Design a small shaft that brings a belt's drive into a robot's wrist and hands it to a mitre gear. It turns at up to 5,100 rpm with 0.6 N m at peak, and reverses constantly.

Along the shaft, from the point where the mitre gears' axes cross, in mm:
- Mitre gear: bore 8, from 7 to 18, with an M3 set screw at 13; a 0.5 shim follows it.
- One double row angular contact bearing, 8 × 22 × 11, from 18.5 to 29.5. It is the only support, and its inner ring sits tight.
- Pulley: bore 8, from 32 to 52, with an M4 set screw at 48.5. The belt runs at 38.5 and pulls sideways with up to 100 N.

Nothing may reach closer than 7 to the crossing point, where the other gear turns. Each robot has one; 300 a year.

Three bores of 8 mm fix the diameter, so the first question is whether 8 mm is enough. The belt pulls 9 mm beyond the bearing's edge: 100 N × 9 mm over 50 mm³ is 18 MPa, and the torque adds about 6 MPa of shear. That is far inside what 42CrMo4 bears. I choose this steel for its hard-wearing surface under set screws that see constant reversal.

A collar, 10.5 mm across, fills the 2.5 mm between bearing and pulley. It locates both, and the gear and shim clamp against the bearing's other side. The journal is 8.009 mm, for a tight inner ring, and it ends with the bearing, at 18.5. From there to the gear's end the shaft is 8 h6. On a journal that ran on at the top of its tolerance, a gear bored exactly 8 would be 0.012 mm too tight, and wouldn't slide off when the shim is changed.

Two flats, 3.5 mm from the axis, lie under the set screws. The screws then can't slip round, and their burrs don't jam the bores. The shaft runs from 8 to 52, is turned from both ends, and has its flats milled. The bearing's journal and the length under the gear are then ground, because their tolerances, m5 and h6, are only 0.006 and 0.009 mm wide.

The part in build123d (millimetres):

```python
"""Cross shaft."""

from build123d import *

LEAD_IN = 0.5
WAYS = {"+X": (1, 0, 0), "-X": (-1, 0, 0), "+Y": (0, 1, 0), "-Y": (0, -1, 0), "+Z": (0, 0, 1), "-Z": (0, 0, -1)}
CUT = Mode.SUBTRACT


def across(axis, level):
    """The sketch plane across an axis at that level; its two coordinates are the other two, in the order x, y, z."""
    return {"X": Plane.YZ.offset(level), "Y": Plane.XZ.offset(-level), "Z": Plane.XY.offset(level)}[axis]


def seat(way, level, spot=(0, 0), turn=0):
    """The place of a part whose own z points that way."""
    plane = across(way[1], level)
    return Plane(plane.from_local_coords(spot), x_dir=plane.x_dir, z_dir=WAYS[way]).location * Rot(0, 0, turn)


def turned(points, way="+Z", spot=(0, 0), mode=Mode.ADD, arc=360):
    """A profile of (radius, level) or (radius, level, fillet), revolved about the axis through the spot."""
    with BuildSketch(Plane.XZ) as section:
        Polygon(*[p[:2] for p in points], align=None)
        for r, level, size in [p for p in points if len(p) == 3]:
            fillet(section.vertices().sort_by_distance((r, level))[0], size)
    place = seat(way, 0, spot)
    revolve((place * section.sketch).faces(), Axis(place.position, WAYS[way]), arc, mode=mode)


PLATE_SEAT = 56
J6_GEARS = (17, 43)  # module 1
J6_OFFSET = -sum(J6_GEARS) / 2  # the crossing point lies that far from the wrist's middle, from which BELT_LEVEL counts
MITRE = (20, 18)  # module 1 teeth, mounting distance
MITRE_SHIM = (8.05, 12, 0.5)  # behind each mitre gear; its thickness is chosen to set the mesh
CROSS_BEARING = (8, 22, 11)  # 30/8, double row angular contact
SHAFT_BEARING = (8, 22, 7)  # a 608 on the other mitre gear's shaft; only its bore counts here
PULLEY_HUB = (6.5, 13.5)  # from the belt's middle
MITRE_BEARINGS = MITRE[1] + MITRE_SHIM[2]  # where the bearings begin, from the cones' apex
BELT_LEVEL = PLATE_SEAT + 12.5
FLAT = 3.5  # from the axis, under the set screws
JOURNAL = (SHAFT_BEARING[0] + 0.009) / 2  # m5
CROSS_COLLAR = (MITRE_BEARINGS + CROSS_BEARING[2], BELT_LEVEL + J6_OFFSET - PULLEY_HUB[0])
CROSS_END = BELT_LEVEL + J6_OFFSET + PULLEY_HUB[1]
# h6 under the mitre gear, which slides off for a change of shim; the journal begins with the bearing
CROSS_SHAFT = [(3.5, 8), (4, 8.5), (4, MITRE_BEARINGS), (JOURNAL, MITRE_BEARINGS), (JOURNAL, CROSS_COLLAR[0]), (5.25, CROSS_COLLAR[0]), (5.25, CROSS_COLLAR[1]), (4, CROSS_COLLAR[1]), (4, CROSS_END - LEAD_IN), (3.5, CROSS_END)]
CROSS_FLATS = [(8, 16), (CROSS_END - 7, CROSS_END)]


def flats(spans):
    for start, end in spans:
        with Locations((FLAT, 0, start)):
            Box(2, 8, end - start, align=(Align.MIN, Align.CENTER, Align.MIN), mode=CUT)


with BuildPart() as shaft:
    turned([(0, 8), *CROSS_SHAFT, (0, CROSS_END)])
    flats(CROSS_FLATS)

result = shaft.part
```
